A toy tank's turret is a box with two of these upright side walls, so we need 40,000 a year. Each joins four neighbours. Take the wall's centre as datum, x forward.

- Deck below and roof above, 34.5 mm apart: each has 8.2 x 3.2 mm slots at x ±19 and a 2.5 mm hole at x 0 for a 2.3 x 7 screw. Both are 3 mm thick.
- Rear wall: 3 mm thick, upright, centred at x -26, with a tab 10 mm long at mid-height.
- Front wall: the same tab, centred at x 24, but the wall leans back 11° to raise the gun.

The roof is 60 mm long and the wall shouldn't show beyond it. A child may press 50 N on the roof, which two walls share. Pupils assemble it with a screwdriver.

The wall is a flat 60 x 34.5 mm panel of laser-cut 3 mm plywood, flush with the roof's ends. Two 8 mm tabs above and two below locate it, with 0.8 mm chamfers that help a pupil find the slots.

The long edges between the tabs carry the press. Its 25 N share is spread along the deck and doesn't hang on the screws. These only hold the box shut. Each goes through 3 mm of deck or roof and bites 4 mm into a notch 1.3 mm wide and 4.5 mm deep, so no nut is needed.

Front and rear walls are trapped by their tabs in 10.2 x 3.2 mm slots and need no screws of their own. The front slot is turned 11°, so the cut itself sets the gun's elevation. Behind the rear slot 2.4 mm of wood remains, the narrowest place on the panel.

The model, in CadQuery:

```python
"""Turret side, drawn lying flat: x forward, y up, the origin in the middle of one face."""

import cadquery as cq

PLY = 3
SLOT_PLAY = 0.2
TAB, SHORT_TAB = 10, 8
TAB_LEAD = 0.8  # chamfer that leads a tab into its slot
NOTCH_W, NOTCH_L = 1.3, 4.5
TURRET_L = 60
TURRET_H = 34.5
TURRET_TAB_X = 19
ELEVATION = 11
FRONT_WALL_X = 24
REAR_WALL_X = -26
FLAT = (True, True, False)


def pair(x, y):
    """A place and its mirror image across the x axis."""
    return [(x, y), (x, -y)]


def slot(length, x, angle):
    """The slot for a tab, to be cut out of a panel."""
    return (
        cq.Workplane("XY")
        .box(length + SLOT_PLAY, PLY + SLOT_PLAY, PLY, centered=FLAT)
        .rotate((0, 0, 0), (0, 0, 1), angle)
        .translate((x, 0, 0))
    )


def tongue(length, reach):
    """Two tabs back to back, `reach` from tip to tip, with their corners eased."""
    return cq.Workplane("XY").box(length, reach, PLY, centered=FLAT).edges("|Z").chamfer(TAB_LEAD)


def tabbed(span, width, tabs, notches=(), tab=TAB):
    """A panel that stands between two others, here deck and roof, with tabs and screw notches in both edges."""
    panel = (
        cq.Workplane("XY")
        .center(sum(span) / 2, 0)
        .rect(span[1] - span[0], width)
        .extrude(PLY)
    )
    for x in tabs:
        panel = panel.union(tongue(tab, width + 2 * PLY).translate((x, 0, 0)))
    for x in notches:
        panel = panel.cut(
            cq.Workplane("XY").pushPoints(pair(x, width / 2)).rect(NOTCH_W, 2 * NOTCH_L).extrude(PLY)
        )
    return panel


result = (
    tabbed((-TURRET_L / 2, TURRET_L / 2), TURRET_H, [-TURRET_TAB_X, TURRET_TAB_X], [0], SHORT_TAB)
    .cut(slot(TAB, REAR_WALL_X, 90))
    .cut(slot(TAB, FRONT_WALL_X, 90 + ELEVATION))
)
```
